Two side plates form each thigh of a walking robot. This is the left one of a leg; ten are needed a year. Datum: hip pitch axis, x left, y rearward, z up, in mm.

- Inner neighbours end at x = 30, outer ones start at x = 38.
- Hip bearing at (0, 0): 28 outside, 8 wide, its 31 flange on the inner face.
- Cross frames inside, held by M5 countersunk screws from outside at (y, z) = (−12, −306), (27, −24), (42, −24).
- Knee plate outside: M5 at (−27, −272), (27, −272), (27, −306); 5 mm dowels at (0, −274), (0, −310); one M5 passes through at (−27, −306).
- Electronics outside: M3 at (−18, −57), (−18, −205), (31, −76), (31, −180); one M4 at (14, −243).
- Load: the knee's actuator puts 1.9 kN on each plate, 38 behind the hip-knee line.

The neighbours leave exactly 8 mm, which also suits the 8 mm bearing and gives an M5 thread 1.6 diameters. At ten a year the outline is cut by laser from 6061-T6 plate. The bearing seat, dowel holes, threads and pockets are then machined.

The outline wraps the hip bearing, the upper frame's screws behind it and the knee plate's screws below. The actuator bends the plate with 1.9 kN × 38 mm = 72 N m. At the lower pocket the plate is about 85 mm wide; counting only the 4 mm left there, the bending stress is 72,000 / (4 × 85² / 6) = 15 MPa.

So two pockets, 4 mm deep, are milled into the inner face, which saves about 70 g. They stop short of the electronics' M3 holes, which keep the full 8 mm of thread. The M4 hole lies in the thinner floor.

The bearing seat is bored at 27.98 mm for a press fit, with a lead-in on the flange's side.

CAD program (FreeCAD, mm):

```python
"""Thigh plate left."""

import math

import FreeCAD as App
import Part
from FreeCAD import Vector

SUNK_HEAD = 2.24  # ISO 10642 head, in diameters
LEAD_IN = 0.4
X = Vector(1, 0, 0)

PLATE_GRIP = 0.02  # N7 seat of a flanged bearing in an aluminium plate
PIVOT_SEAT = 28 - PLATE_GRIP
PIN_GRIP = 0.02  # a dowel's hole is reamed so much under its size
INNER, OUTER, POCKET = 30, 38, 4
THIGH_OUTLINE = [(0, 0, 22), (-25, -52, 12), (-31, -190, 12), (-30, -314, 7), (28, -314, 7), (46, -180, 12), (50, -10, 10)]
THIGH_POCKETS = [[(-26, -72, 8), (-30, -186, 8), (4, -186, 8), (4, -72, 8)], [(-30, -212, 8), (-28, -258, 8), (26, -258, 8), (39, -212, 8)]]

# Places of the screws and dowels as (y, z)
THIGH_SCREW = [(14, -243)]
KNEE_PLATE_SCREWS = [(-27, -272), (27, -272), (27, -306)]
KNEE_TIE_SCREW = [(-27, -306)]  # runs on into the bridge
KNEE_DOWELS = [(0, z) for z in (-274, -310)]
HIP_ANCHOR, KNEE_ANCHOR = (-16, -318), (38, -36)
BRIDGE_SCREWS = [(y, 12) for y in (-11, 4)]
DRIVER_TOP, DRIVER_BOTTOM = -62, -200
DRIVER_SCREWS = [(-18, z) for z in (DRIVER_TOP + 5, DRIVER_BOTTOM - 5)]
LEG_BOARD_Y, LEG_BOARD_Z = 31, -128
LEG_BOARD_SCREWS = [(LEG_BOARD_Y, LEG_BOARD_Z + z) for z in (-52, 52)]


def outline(corners):
    """A face through (y, z) corners; the third number rounds that corner."""
    points, runs = [Vector(0, c[0], c[1]) for c in corners], []
    for k, corner in enumerate(corners):
        here, radius = points[k], corner[2]
        back = (points[k - 1] - here).normalize()
        on = (points[(k + 1) % len(points)] - here).normalize()
        half = back.getAngle(on) / 2
        run = radius / math.tan(half)
        middle = (back + on).normalize() * (radius / math.sin(half) - radius)
        runs.append((here + back * run, here + middle, here + on * run))
    return joined(runs)


def joined(runs):
    """A face from arcs (three points), with straight lines between them."""
    edges = []
    for run, following in zip(runs, runs[1:] + runs[:1]):
        edges.append(Part.Arc(*run).toShape())
        edges.append(Part.LineSegment(run[-1], following[0]).toShape())
    return Part.Face(Part.Wire(edges))


def belt(circles):
    """A face whose edge runs anticlockwise round (y, z, radius) circles."""
    normals = []
    for a, b in zip(circles, circles[1:] + circles[:1]):
        away = math.hypot(b[0] - a[0], b[1] - a[1])
        normals.append(math.atan2(b[1] - a[1], b[0] - a[0]) - math.acos((a[2] - b[2]) / away))
    runs = []
    for k, (y, z, radius) in enumerate(circles):
        start, sweep = normals[k - 1], (normals[k] - normals[k - 1]) % (2 * math.pi)
        angles = [start + sweep * t for t in (0, 0.5, 1)]
        runs.append([Vector(0, y + radius * math.cos(a), z + radius * math.sin(a)) for a in angles])
    return joined(runs)


def prism(face, start, end):
    """Extrudes a face along x."""
    return face.translated(X * start).extrude(X * (end - start))


def holes(diameter, spots):
    """Tools for through holes."""
    return [Part.makeCylinder(diameter / 2, OUTER - INNER + 2, Vector(INNER - 1, y, z), X) for y, z in spots]


plate = prism(belt(THIGH_OUTLINE), INNER, OUTER)
for corners in THIGH_POCKETS:
    plate = plate.cut(prism(outline(corners), INNER, INNER + POCKET))

# Seat of the pivot bearing, with a lead-in
plate = plate.cut(holes(PIVOT_SEAT, [(0, 0)])[0])
plate = plate.cut(Part.makeCone(PIVOT_SEAT / 2 + LEAD_IN, PIVOT_SEAT / 2, LEAD_IN, Vector(INNER, 0, 0), X))

# Reamed, tapped and clearance holes
lower, upper = ([(y + v, z + w) for y, z in BRIDGE_SCREWS] for v, w in (HIP_ANCHOR, KNEE_ANCHOR))
sunk = lower[1:] + upper  # the knee plate's tie screw is the lower bridge's first
for diameter, spots in (
    (5 - PIN_GRIP, KNEE_DOWELS),
    (5, KNEE_PLATE_SCREWS),
    (3, DRIVER_SCREWS),
    (3, LEG_BOARD_SCREWS),
    (4, THIGH_SCREW),
    (5.5, sunk + KNEE_TIE_SCREW),
):
    for tool in holes(diameter, spots):
        plate = plate.cut(tool)

# Countersinks of the bridge screws
r, head = 5.5 / 2, SUNK_HEAD * 5 / 2
for y, z in sunk:
    plate = plate.cut(Part.makeCone(head, r, head - r, Vector(OUTER, y, z), -X))

result = plate.removeSplitter()
Part.show(result)
```
